The after end of a small flooded gear housing needs a cover that also carries the tail of the propeller shaft. The housing is 15 mm across with a 10 mm bore; from its end face, a groove 10.4 mm in diameter lies 1 to 2 mm inside. The shaft's 3 mm stainless tail reaches 1.5 mm beyond that face and turns at 1,700 rpm. A knock on the propeller puts about 28 N sideways on the tail; thrust is taken elsewhere. There is room for 3 mm of depth inside before the gear. It should look neat from aft and come off for service. We need 40 a year.

Cover and bearing become one piece, because acetal runs well on stainless steel with water as the only lubricant. It is turned from bar.

The spigot is 2.5 mm long and 10.06 mm across, a light press in the 10 mm bore. A ridge 10.2 mm across snaps into the groove, so the cap can't creep off and can still be prised out. No screws are needed.

The bearing is a blind hole of 3.1 mm, 5 mm deep from the spigot's end. It holds 4 mm of the tail and leaves 1 mm beyond it, so the shaft never pushes the cap. A 28 N knock over 3 x 4 mm gives 2.3 MPa, which acetal bears easily.

Outside, a 5 mm dome with a 4 mm radius covers the hole's end and matches the housing's 15 mm.

The model, in CadQuery:

```python
"""Head cap."""

import cadquery as cq

HEAD_W = 15
HEAD_BORE = 10
DOME_H = 5
DOME_R = 4
BEARING_PLAY = 0.1
PRESS = 0.06
HEAD_CAP_SPIGOT = 2.5
HEAD_CAP_BORE = 5
RING_H = 0.1
RING_GROOVE_AT = 1
RING_GROOVE_W = 1
PROP_TAIL_D = 3


def head_cap_spigot():
    """From its end to the shoulder; the ring lies in the head's groove."""
    r, ring = (HEAD_BORE + PRESS) / 2, HEAD_BORE / 2 + RING_H
    near, far = -RING_GROOVE_AT, -RING_GROOVE_AT - RING_GROOVE_W
    return [(r - 0.3, -HEAD_CAP_SPIGOT), (r, 0.3 - HEAD_CAP_SPIGOT), (r, far), (ring, far + 0.4), (ring, near - 0.3), (r, near), (r, 0)]


spigot = (
    cq.Workplane("XZ")
    .polyline([(0, -HEAD_CAP_SPIGOT), *head_cap_spigot(), (0, 0)])
    .close()
    .revolve(360, (0, 0), (0, 1))
)
bore = (
    cq.Workplane("XY", origin=(0, 0, -HEAD_CAP_SPIGOT))
    .circle((PROP_TAIL_D + BEARING_PLAY) / 2)
    .extrude(HEAD_CAP_BORE)
)

cap = (
    cq.Workplane("XY")
    .circle(HEAD_W / 2)
    .extrude(DOME_H)
    .faces(">Z")
    .edges()
    .fillet(DOME_R)
    .union(spigot)
    .cut(bore)
)

result = cap
```
